Two shells meet at x = 0 and enclose a syringe pump on top of an instrument. This is the left one. Datum: the pump plate's front face, on its centreline at floor level; y back, z up, in mm.

- The pump's frame has its side at x = -29, with M3 threads at (y, z) = (33.5, 8) and (22.5, 207.5).
- Inside, the motors reach back to y = 111.5 and up to z = 229. The pump plate is 58 mm wide and reaches z = 244.
- In front, a valve 32 mm across, centred at z = 207.5, and the syringe below it must stay in reach. Fittings round the valve begin at y = -9.5.
- The floor's side wall stands at x = -38, its rear wall at y = 131. The side wall is about 42 mm high, so both shells are screwed to the pump before it is set on the floor and fixed from below.
- Motors and electronics give off 4 W.
- Splashes of dilute acid; hands lean on it.
- 800 a year.

A cover of this height with rounded corners would take many operations in sheet metal. At 800 a year a mould pays, so the shell is moulded in flame-retardant ABS with 2.5 mm walls.

The mould parts at the seam and draws sideways. Both openings are therefore cut in from the seam, and need no slides: half of the 41 mm arch in front, and the cooling slots in the back. The mould shuts along these openings, so the back and the inside of the front lean 3°; the top and the outside of the front lean 1°. The front's wall therefore grows from 2.1 mm at the seam to 2.9 mm at the corner.

The slots lie in two rows of eight, low and high, each 20 mm long in this half. Warm air leaves by the upper row and draws cool air in below.

Two bosses, 11 mm across, reach in to the frame's side, and the screw heads sink into the outside. The shell is 34 mm wide up to the seam, which leaves 4 mm to the floor's side wall, and its lower edge stops 0.3 mm above the floor at the seam and 0.7 mm at the side. The lower screw lies behind that wall, so the shell comes off only once the pump is lifted out.

If the two shells only butted at the seam, moulding tolerances could open it by some 0.3 mm above the valve's motor, where a splash would run in, and the free edge of the back would give about 2 mm under a hand's 50 N. So this shell carries a lip over the top and down the back, which reaches 3 mm past the seam. It is 1.2 mm thick at its root, flush with the inside, and thins towards its tip, so that it draws sideways like the rest. It leaves out the slots. It begins above the pump plate's front face. Ahead of that the wall gets too thin for a lap and the shells still butt; what runs in there falls on the valve, as it can through the arch.

The right shell's designer is asked for a step 1.3 mm deep and 3.5 mm long, which the lip enters, and for ribs on the inside, 1.5 mm thick, 4 mm high and some 20 mm apart, which end at the seam and stand 0.1 mm behind the lip. The ribs leave out the slots too, and begin behind the pump plate, since there are under 4 mm above it. The lip keeps the other shell's edge from being pushed in, and the ribs bear this one's. Either way the two edges share the 50 N, and give about 1 mm.

The part in CadQuery (millimetres):

```python
"""Left tower shell. The brief's datum lies at (0, 277.5, 304) here; the axes point the same way."""

import math
import cadquery as cq

CLEAR = {3: 3.4, 4: 4.5, 5: 5.5}
DRAFT = 1
SHUT_OFF = 3  # the lean of edges along which a mould's halves shut on each other
WELL_Z = 304
TOWER_HALF = 34
TOWER_Y = (272, 402)
TOWER_TOP = 556
TOWER_WALL = 2.5
SLIT_HALF, SLIT_TOP, TOWER_BLEND = 20.5, 545.5, 9
VENTS_Z, VENT_COUNT, VENT_PITCH, VENT = (328, 488), 8, 6, (40, 3)  # two rows of slots across the seam in the tower's back
LIP, LIP_ENDS = (1.2, 3), (277.5, 305)  # thickness and reach past the seam; y of its front end, over the pump plate's face, and z of its lower one
FRAME_HALF = 29
VALVE_Z = 511.5
SHELL_SCREWS = [(311, 312), (300, VALVE_Z)]


def tan(degrees):
    return math.tan(math.radians(degrees))


def trim(body, point, normal, inset=0):
    """Cuts away all that lies beyond a plane, or beyond one that lies so far inside it."""
    normal = cq.Vector(*normal).normalized()
    plane = cq.Plane(cq.Vector(*point) - normal * inset, normal=normal)
    return body.cut(cq.Workplane(plane).rect(2000, 2000).extrude(1000))


def tower_body(inset=0, seam=0):
    """The right half of the tower as one solid, which begins at this x."""
    (front, back), low, middle = TOWER_Y, WELL_Z - 30, (TOWER_HALF - TOWER_BLEND) / 2
    body = cq.Workplane(origin=(seam, front, low)).box(
        TOWER_HALF - inset - seam, back - front, TOWER_TOP - low, centered=False
    )
    # The mould shuts on the back at the vents, and along the inside of the open front, so these faces lean more
    body = trim(body, (middle, front + middle * tan(DRAFT), 0), (tan(SHUT_OFF if inset else DRAFT), -1, 0), inset)
    body = trim(body, (0, back, 0), (tan(SHUT_OFF), 1, 0), inset)
    body = trim(body, (0, 0, TOWER_TOP), (tan(DRAFT), 0, 1), inset)
    body = (
        body.edges()
        .filter(lambda e: e.Center().z > TOWER_TOP - 5 and 1 < e.Center().x < TOWER_HALF - 5)
        .fillet(11 - inset)
    )
    body = body.faces(">X").edges().filter(lambda e: e.Center().z > low + 5).fillet(TOWER_BLEND - inset)
    if not inset:
        body = trim(body, (0, 0, WELL_Z + 0.3), (tan(0.6), 0, -1))
    return body


def tower_slit():
    arch = (
        cq.Workplane("XZ", origin=(0, TOWER_Y[0] + 1.4, 0))
        .moveTo(-SLIT_HALF, WELL_Z - 40)
        .lineTo(SLIT_HALF, WELL_Z - 40)
        .lineTo(SLIT_HALF, SLIT_TOP - SLIT_HALF)
        .threePointArc((0, SLIT_TOP), (-SLIT_HALF, SLIT_TOP - SLIT_HALF))
        .close()
    )
    slit = arch.extrude(-5)
    bevel = arch.toPending().extrude(3, taper=-45)  # the bevel round it
    return slit.union(bevel)


def tower_vents():
    """Air enters by the lower row, rises past the board and both motors, and leaves by the upper one."""
    reach, mouth = VENT[0] / 2, VENT[1] / 2
    end = mouth - reach * tan(DRAFT)
    vent = (
        cq.Workplane("XZ", origin=(0, TOWER_Y[1] + 1, 0))
        .polyline([(0, -mouth), (reach, -end), (reach, end), (0, mouth)])
        .close()
        .extrude(2 * TOWER_WALL + 1)
        .edges("|Y and >X")
        .fillet(1)
    )
    vents = [vent.translate((0, 0, z + k * VENT_PITCH)).val() for z in VENTS_Z for k in range(VENT_COUNT)]
    return cq.Workplane(obj=cq.Compound.makeCompound(vents))


def screw_places(x):
    return cq.Workplane("YZ", origin=(x, 0, 0)).pushPoints(SHELL_SCREWS)


def make_right_tower_shell():
    return (
        tower_body()
        .cut(tower_body(TOWER_WALL))
        .cut(tower_slit())
        .cut(tower_vents())
        .union(screw_places(FRAME_HALF).circle(11 / 2).extrude(3, taper=-5))
        .cut(screw_places(TOWER_HALF - 2.5).circle(7 / 2 - 2.5 * tan(2)).extrude(2.5, taper=-2))
        .cut(screw_places(TOWER_HALF).circle(CLEAR[3] / 2).extrude(-6))
    )


def seam_lip():
    """It enters a step in the right shell. It thins towards its tip, to draw sideways, and leaves out the slots."""
    (thick, long), (front, low) = LIP, LIP_ENDS
    reach = cq.Workplane(origin=(0, front, low)).box(long, TOWER_Y[1] - front, TOWER_TOP - low, centered=False)
    inside = tower_body(TOWER_WALL, -long - 1).mirror("YZ")  # this shell's inside, run on past the seam
    slots = (
        cq.Workplane("YZ")
        .pushPoints([(TOWER_Y[1], z + k * VENT_PITCH) for z in VENTS_Z for k in range(VENT_COUNT)])
        .rect(4 * TOWER_WALL, VENT[1] + 0.4)
        .extrude(long + 1, taper=-DRAFT)
    )
    return tower_body(TOWER_WALL - thick).intersect(reach).cut(inside).cut(slots)


result = make_right_tower_shell().mirror("YZ").union(seam_lip())
```
